- Front prop of a beam that carries a laser's moving gantry.
- Stands between two steel plates, each 44 (X) x 96 (Y) x 10 mm, one above the other, with facing surfaces 261 mm apart. It is welded to both.
- Each plate has two M6 screws on its Y centreline, 33 mm either side of the middle. Their heads, up to 13.6 mm across, sit on the facing surfaces and need a key.
- The lower plate lies flat on a steel deck. The upper one meets the beam through two shim washers, 18 mm across and 2 mm thick, one on each screw. The beam's underside is flat over 38 mm in X.
- Down load up to 700 N. Side load in X up to 1,700 N when the gantry, which hangs out in front of the post, brakes hardest.
- Indoors. One per machine, five machines a year.

Strength is no issue here: 700 N on a 30 x 30 bar is 0.8 MPa, and the side load adds 1,700 x 130 / 4,500 = 49 MPa in bending. Sideways stiffness matters more, since any sway shows in the cut. A solid 30 mm square of S235 has I = 30⁴ / 12 = 67,500 mm⁴. With both ends held square it gives 12EI / L³ = 9,600 N/mm, so the full braking force moves it about 0.18 mm. A 30 mm tube with 3 mm walls would have 59% of that.

That counts on a square top, which the two shim washers can't ensure. It takes 1,700 × 130 = 221,000 N·mm, and two M6 screws tightened to about 9 kN each hold only 2 × 9,000 × 9 = 162,000 N·mm on their 18 mm washers. Past that the washers tip, though they still resist with those 162,000 N·mm. This takes 162,000 × 261² / 2EI = 0.39 mm off the 0.71 mm that a free top would sway, and leaves 0.32 mm, with (1,700 × 261 − 162,000) / 4,500 = 63 MPa in bending. Should the screws work loose, the post sways the whole 0.71 mm, four times as far as with a square top, with 99 MPa. The shims' designer is therefore asked to replace the two washers with one 2 mm peel shim of the plate's full 44 x 96 mm, with a 6.6 mm hole for each screw. It is as thick as the washers, so the post stays 261 mm long. On the beam's 38 mm flat the same screws then hold 2 × 9,000 × 19 = 342,000 N·mm. The beam's own twist still adds to the 0.18 mm.

The section also suits the plates. It leaves 7 mm at each X side for a fillet weld, and 11 mm in Y to the larger screw heads. Sawn bar needs no caps or vent hole, only two square cuts at 261 mm. It is powder coated after welding.

CAD program (FreeCAD, mm):

```python
"""Short stand post."""

import FreeCAD as App
import Part
from FreeCAD import Vector

RAIL_H = 60
SILL_Z = 630
DECK_T = 15
PAD_T = 10
SHIM = 2  # peeled or packed to fit at assembly
DECK_Z = SILL_Z + SHIM + DECK_T
STAND_Z = 1000
COLUMN_W = 30

result = Part.makeBox(
    COLUMN_W,
    COLUMN_W,
    STAND_Z - 3 * PAD_T - RAIL_H - SHIM - DECK_Z,
    Vector(-COLUMN_W / 2, -COLUMN_W / 2, 0),
)
Part.show(result)
```
